- Covers a service window in the cast base of a robot arm, and carries the small circuit board that keeps the joint encoders alive.
- The board must come out together with the lid when cells are changed.
- From the window's centre:
  - window: 100 × 68 mm, corners 10 mm
  - flat wall round it: at least 67 mm each way along, 65 mm across; 9 mm thick aluminium that can be tapped
  - board: 90 × 60 mm, with holes on 80 × 50 mm, on bought spacers with M3 studs 4 mm long
- Opened about every three years. Weld dust and some spatter outside, no load.
- 30 a year.

Lid and board holder are one flat plate, so a technician undoes four screws and has the cells in hand.

It is laser-cut from 4 mm S235. The thickness comes from the spacers: their 4 mm studs screw into threads cut in the plate and end flush with its outside, so no nuts show. Thinner sheet would leave the studs standing out.

The outline is 132 × 96 mm. It overlaps the window by 16 mm at the ends and 14 mm along the sides, enough for a 5.5 mm hole near each corner. These holes are on 116 × 80 mm, 8 mm in from the edges, and take M5 screws into the wall beyond the window. The corner radius is 8 mm.

The board's four M3 threads are on 80 × 50 mm about the same centre. The board then passes the window with 5 mm to spare at the ends and 4 mm at the sides.

CAD program (CadQuery, mm):

```python
"""Battery lid. It carries the board, which comes out with it."""

import cadquery as cq

CLEAR = {3: 3.4, 4: 4.5, 5: 5.5, 6: 6.6, 8: 9, 10: 11, 12: 13.5, 16: 17.5, 20: 22}
BOARD_HOLES = (80, 50)
HATCH = (132, 96, 4)
HATCH_HOLES = (116, 80)

result = (
    cq.Workplane("XY")
    .box(*HATCH, centered=(True, True, False))
    .edges("|Z")
    .fillet(8)
    .workplane_top if False else
    cq.Workplane("XY")
    .box(*HATCH, centered=(True, True, False))
    .edges("|Z")
    .fillet(8)
    .faces(">Z")
    .workplane(origin=(0, 0, HATCH[2]))
    .rarray(*HATCH_HOLES, 2, 2)
    .hole(CLEAR[5])
    .faces(">Z")
    .workplane(origin=(0, 0, HATCH[2]))
    .rarray(*BOARD_HOLES, 2, 2)
    .hole(3)
)
```
